Four tie rods hold a pneumatic cylinder together, and each needs a nut at the rear that does a second job. The same nut must offer an M6 thread to the customer's mounting bracket.

Take the nut's seat as datum. It lies at the bottom of a 9.2 mm bore in an aluminium casting, round a 6.3 mm hole, and the bore's mouth is 23.8 mm above it. The M6 × 1 tie rod stands 7.8 mm above the seat. Bracket screws enter from outside by up to 15 mm, tightened to 8 N m at most. Their preload must not reach the tie rod, so the bracket has to bear on the nut and not on the casting.

Preload in each tie rod is 2.5 kN. Fitters tighten and undo the nut with a hand tool from the rear. It gets wet every day. We need 12,000 a year.

A plain sleeve with one M6 thread, 20 mm long, serves both screws: the tie rod fills the first 7.8 mm and the bracket's screw the rest. At 24 mm long it ends 0.2 mm above the casting. The bracket therefore clamps against the nut's own end, and the tie rod feels nothing of it.

No spanner fits round it in a 9.2 mm bore, so the drive is inside: a hexagon 6.1 mm across flats and 4 mm deep, which an M6 screw still passes. The section there is 31 mm², so 8 N m gives about 6,700 / 31 = 216 MPa. Annealed 303 yields at about 205 to 240 MPa, which leaves no margin, so the bar must be ordered cold-drawn, with a yield of at least 350 MPa.

The outside is 9 mm, and the edges are broken by only 0.15 mm to keep the seat wide. About 28 mm² bears on the casting, so 2,500 / 28 = 89 MPa, which the aluminium stands. The nut is turned and tapped from cold-drawn 303 stainless bar, which cuts freely and resists the wash water, and then broached.

The part in CadQuery (millimetres):

```python
"""Sleeve nut. Its free thread is the M6 mounting hole of ISO 15552, for 8 N m at most; its end is the bracket's seat."""

import math

import cadquery as cq

TIE_D = 6
SLEEVE_D = 9
SLEEVE_L = 24
SLEEVE_EDGE = 0.15  # small, to keep the seat wide
SLEEVE_KEY, SLEEVE_KEY_L = 6.1, 4


def hex_socket(top, across_flats, depth):
    return (
        cq.Workplane("XY", origin=(0, 0, top))
        .polygon(6, across_flats / math.cos(math.pi / 6))
        .extrude(-depth)
    )


nut = (
    cq.Workplane("XY")
    .circle(SLEEVE_D / 2)
    .extrude(SLEEVE_L)
    .edges("%CIRCLE")
    .chamfer(SLEEVE_EDGE)
    .faces("<Z")
    .workplane()
    .cskHole(TIE_D, TIE_D + 2 * SLEEVE_EDGE, 90)
    .cut(hex_socket(SLEEVE_L, SLEEVE_KEY, SLEEVE_KEY_L))
)

result = nut
```
